- Closes a three-stage gear housing and carries the outer bearing of each shaft.
- Datum: output axis and the case's joint face, with a 0.5 mm gasket on it. On the cart the joint stands upright, with y pointing up.
- Axes (x, y): output 0, 0; third -108.0, -19.0; second -189.0, -33.3; input -243.3, 4.7.
- Output, third and second bearings begin at 78: 65 x 100 x 18, 30 x 72 x 19, 25 x 52 x 15. The input's, 20 x 47 x 14, begins at 4. Each needs 0.3 end play. Peak loads are 27, 18, 6.4 and 1.3 kN.
- A wheel of radius 68.4 turns on the third shaft, from 33 to 69. One of radius 90.4 on the output ends at 25.
- Only the output passes out, through a seal 65 x 90 x 10.
- The case's wall is drawn tight round three circles: radius 103 about the output, 90 about the input and 20 about -228, -83.
- The case offers a rim with twelve M8 threads and two 8 mm dowels. The rim stands out 22 from the wall. The threads are evenly spaced on a line 12.5 outside the wall; the dowels lie on it too, each midway between two threads and half-way round from the other. All are then rounded to whole millimetres: their exact places are CASE_BOLTS and DOWELS in the model, and each dowel keeps to its own within a zone of 0.05.
- Oil is filled, checked and drained from this side, by M16 x 1.5 plugs.
- Room: to 150. One per cart, 60 a year.

The shafts end at two very different heights, and the shape follows them. Over the three slow shafts the lid is 105 deep. Beyond x = -248 only the input's bearing is left, so it drops to a nose 22 high, which saves iron.

It is sand-cast in grey iron, joint down. Bosses inside carry the seats. Joint face and seats are milled in one set-up. In it one dowel's round hole is reamed and the other's slot milled, within the same 0.05 mm zone as the case's holes. Two round holes would not let any lid fit any case: four holes, each 0.025 mm off, can put the pitch of the dowels 0.1 mm out, and two round holes with 0.04 mm of play take up only 0.04. The slot is 8.04 mm wide and 8.3 long and points at the round hole. It leaves its dowel 0.15 mm each way, so the dowels let any lid on to any case. Each seat is 0.3 mm deeper than its bearing.

Walls are 8 mm at the sides and over the nose, and 12 mm on top. Outer bosses rise to 113, which leaves over 12 mm of iron above the third shaft's seat and gives the output seal 11 mm. Two ribs brace the top and the nose.

The three plugs have spot faces in the top. The drain sits clear of the inner corner, so a layer of about 13 mm of oil stays behind.

The model, in CadQuery:

```python
"""Reducer lid."""

from math import acos, atan2, cos, hypot, pi, radians, sin, tan
import cadquery as cq

RING_PLAY = 0.02
GASKET_T = 0.5
DRAFT, ROOT_R = 1.5, 3  # of all iron castings
HELIX = 10
STAGES = [(1.5, 16, 71), (2, 15, 66), (3, 14, 58)]  # normal module, pinion teeth, wheel teeth
CENTRES = [m * (a + b) / 2 / cos(radians(HELIX)) for m, a, b in STAGES]
TRAIN_DIP, INPUT_RISE = 10, 35
THIRD = (-CENTRES[2] * cos(radians(TRAIN_DIP)), -CENTRES[2] * sin(radians(TRAIN_DIP)))
SECOND = (THIRD[0] - CENTRES[1] * cos(radians(TRAIN_DIP)), THIRD[1] - CENTRES[1] * sin(radians(TRAIN_DIP)))
INPUT = (SECOND[0] - CENTRES[0] * cos(radians(INPUT_RISE)), SECOND[1] + CENTRES[0] * sin(radians(INPUT_RISE)))
OUTPUT = (0, 0)
CASE_SHAPE = [(*OUTPUT, 103), (*INPUT, 90), (-228, -83, 20)]
CASE_WALL = 8
CASE_RIM = 22
LID_RIM_T = 12
BOLT_LINE = 12.5
CASE_SCREWS = 12
NOSE_X, NOSE_H, STUB_H, LID_FLOOR, LID_H, LID_BOSS_H, LID_SEAT, NOSE_SEAT = -248, 22, 56, 93, 105, 113, 78, 4
LID_RIB_W, NOSE_RIB_L, NOSE_RIB_H, CORNER_RIB_END, CORNER_RIB_H = 14, 78, 46, (-226, -80), 111
B6204, NJ205, NJ306, NJ1013 = (20, 47, 14), (25, 52, 15), (30, 72, 19), (65, 100, 18)
END_PLAY, RELIEF, RELIEF_H = 0.3, 8, 3
OUTPUT_SEAL = (65, 90, 10)
LID_SEAL_Z = 102
PLUGS = [(-50, -74), (72, -26), (-95, 62)]  # drain, level, and filler with the breather
CLEARANCE = {3: 3.4, 4: 4.5, 5: 5.5, 6: 6.6, 8: 9, 10: 11, 12: 13.5, 16: 17.5, 20: 22}


def belt(circles, grow=0, z=0):
    """Outline drawn tight round circles (x, y, radius), which are listed anticlockwise."""
    circles = [(x, y, r + grow) for x, y, r in circles]
    pairs = list(zip(circles, circles[1:] + circles[:1]))
    normals = [atan2(b[1] - a[1], b[0] - a[0]) - acos((a[2] - b[2]) / hypot(b[0] - a[0], b[1] - a[1])) for a, b in pairs]
    on = lambda c, angle: (c[0] + c[2] * cos(angle), c[1] + c[2] * sin(angle))
    line = cq.Workplane("XY", origin=(0, 0, z)).moveTo(*on(circles[0], normals[-1]))
    for k, (a, b) in enumerate(pairs):
        sweep_angle = (normals[k] - normals[k - 1]) % (2 * pi)
        line = line.threePointArc(on(a, normals[k - 1] + sweep_angle / 2), on(a, normals[k]))
        line = line.lineTo(*on(b, normals[k]))
    return line.close()


def rounds(places, d, z0, z1):
    """Cylinders along z, to add or take away."""
    return cq.Workplane("XY", origin=(0, 0, z0)).pushPoints(places).circle(d / 2).extrude(z1 - z0)


def boss(place, d, root, tip):
    """A cast boss, d across at its tip, with draft."""
    foot = d / 2 + abs(tip - root) * tan(radians(DRAFT))
    cone = cq.Solid.makeCone(foot, d / 2, abs(tip - root), cq.Vector(*place, root), cq.Vector(0, 0, tip - root))
    return cq.Workplane(obj=cone)


def rib(start, end, root, tip):
    """A cast rib between two places, with draft."""
    return belt([(*start, LID_RIB_W / 2), (*end, LID_RIB_W / 2)], z=root).extrude(tip - root, taper=DRAFT)


def roots(body, *levels):
    """The edges where walls and bosses stand on the flat faces at those z."""
    flats = [f for f in body.faces("|Z").vals() if any(abs(f.Center().z - z) < 0.01 for z in levels)]
    return [edge for face in flats for wire in face.innerWires() for edge in wire.Edges()]


def along_rim(count, start):
    line = belt(CASE_SHAPE, BOLT_LINE).val()
    return [(round(p.x), round(p.y)) for p in (line.positionAt((start + k) / count) for k in range(count))]


CASE_BOLTS = along_rim(CASE_SCREWS, 0.25)
DOWELS = along_rim(CASE_SCREWS, 0.75)[1::CASE_SCREWS // 2]
SHAFT_SEATS = [(OUTPUT, NJ1013), (THIRD, NJ306), (SECOND, NJ205), (INPUT, B6204)]
LID_BOSSES = [(OUTPUT, 120, LID_SEAT), (THIRD, 122, LID_SEAT), (SECOND, 70, LID_SEAT), (INPUT, 57, NOSE_SEAT)]  # inside
SPOT_D = 14
SPOT_DEPTH = 2
SEAL_LIP = 6
PLUG_D = 16
PLUG_SPOT_D = 25
SCREW_SEAT, PLUG_SEAT = LID_RIM_T - SPOT_DEPTH, LID_H - SPOT_DEPTH
DOWEL_D = 8
DOWEL_PLAY = 0.04
DOWEL_SLOT_L = 8.3  # takes up 0.1 of error in the dowels' pitch


def seat_diameter(bearing):
    """H7, so that the outer rings slide in by hand and float. The largest lies at the foot of its tolerance."""
    return bearing[1] + (0 if bearing == NJ1013 else RING_PLAY)


def seat_bore(place, bearing, mouth, play=0):
    """A bearing seat with its lead-in, and a relief that clears the inner ring."""
    r, width = seat_diameter(bearing) / 2, bearing[2] + play
    corners = [(0, 0), (r + 0.5, 0), (r, 0.5), (r, width), (r - RELIEF / 2, width), (r - RELIEF / 2, width + RELIEF_H), (0, width + RELIEF_H)]
    return cq.Workplane("XZ").polyline(corners).close().revolve(360, (0, 0, 0), (0, 1, 0)).translate((*place, mouth))


def level_edges(body, z):
    return body.edges().filter(lambda e: abs(e.BoundingBox().zmin - z) < 0.01 and e.BoundingBox().zlen < 0.01)


def dowel_slot(place, other):
    """Room for a dowel, drawn out along the line to the other one."""
    r, span = (DOWEL_D + DOWEL_PLAY) / 2, hypot(other[0] - place[0], other[1] - place[1])
    share = (DOWEL_SLOT_L / 2 - r) / span
    dx, dy = (other[0] - place[0]) * share, (other[1] - place[1]) * share
    return belt([(place[0] - dx, place[1] - dy, r), (place[0] + dx, place[1] + dy, r)]).extrude(LID_RIM_T)


def nose_step(x, z):
    """All that lies over the lid's low nose."""
    lean = LID_BOSS_H * tan(radians(DRAFT))
    return (
        cq.Workplane("XZ", origin=(0, 200, 0))
        .polyline([(x, z), (x + lean, z + LID_BOSS_H), (2 * x, z + LID_BOSS_H), (2 * x, z)])
        .close()
        .extrude(400)
        .edges(cq.selectors.NearestToPointSelector((x, 0, z)))
        .fillet(5)
    )


def lid_room():
    room = belt(CASE_SHAPE, -CASE_WALL).extrude(LID_FLOOR, taper=DRAFT)
    room = room.faces(">Z").edges().fillet(4)
    room = room.cut(nose_step(NOSE_X + CASE_WALL, NOSE_H - CASE_WALL))
    for place, d, seat in LID_BOSSES:
        room = room.cut(boss(place, d, LID_H, seat))
    return room


def lid_body():
    body = belt(CASE_SHAPE).extrude(LID_H, taper=DRAFT)
    body = body.cut(nose_step(NOSE_X, NOSE_H))
    body = body.faces(">Z").edges().fillet(8)
    body = body.union(belt(CASE_SHAPE, CASE_RIM).extrude(LID_RIM_T, taper=DRAFT))
    for place, d in ((OUTPUT, 112), (THIRD, 90), (SECOND, 90)):
        body = body.union(boss(place, d, LID_FLOOR, LID_BOSS_H))
    body = body.union(boss(INPUT, 60, LID_RIM_T, STUB_H))
    body = body.union(rib(INPUT, (INPUT[0] - NOSE_RIB_L, INPUT[1]), LID_RIM_T, NOSE_RIB_H))
    body = body.union(rib(SECOND, CORNER_RIB_END, LID_FLOOR, CORNER_RIB_H))
    body = body.newObject(roots(body, LID_RIM_T, LID_H)).fillet(ROOT_R)
    return (
        level_edges(body, NOSE_H)
        .filter(lambda e: (e.positionAt(0.5) - cq.Vector(*INPUT, NOSE_H)).Length < NOSE_RIB_L + LID_RIB_W / 2 + 1
                and abs(e.positionAt(0.5).y - INPUT[1]) < LID_RIB_W)
        .fillet(ROOT_R)
    )


part = lid_body().cut(lid_room())
part = part.cut(cq.Workplane("XY").rect(1000, 1000).extrude(GASKET_T))
for (place, bearing), (_, _, seat) in zip(SHAFT_SEATS, LID_BOSSES):
    part = part.cut(seat_bore(place, bearing, seat, END_PLAY))
part = (
    part
    .cut(rounds([OUTPUT], OUTPUT_SEAL[1] - SEAL_LIP, LID_SEAT, LID_BOSS_H))
    .cut(rounds([OUTPUT], OUTPUT_SEAL[1], LID_SEAL_Z, LID_BOSS_H))
    .cut(rounds(CASE_BOLTS, CLEARANCE[8], 0, LID_RIM_T))
    .cut(rounds(CASE_BOLTS, SPOT_D, SCREW_SEAT, LID_RIM_T))
    .cut(rounds(DOWELS[:1], DOWEL_D + DOWEL_PLAY, 0, LID_RIM_T))
    .cut(dowel_slot(DOWELS[1], DOWELS[0]))
    .cut(rounds(PLUGS, PLUG_D, LID_SEAT, LID_H))
    .cut(rounds(PLUGS, PLUG_SPOT_D, PLUG_SEAT, LID_BOSS_H))
)

result = part
```
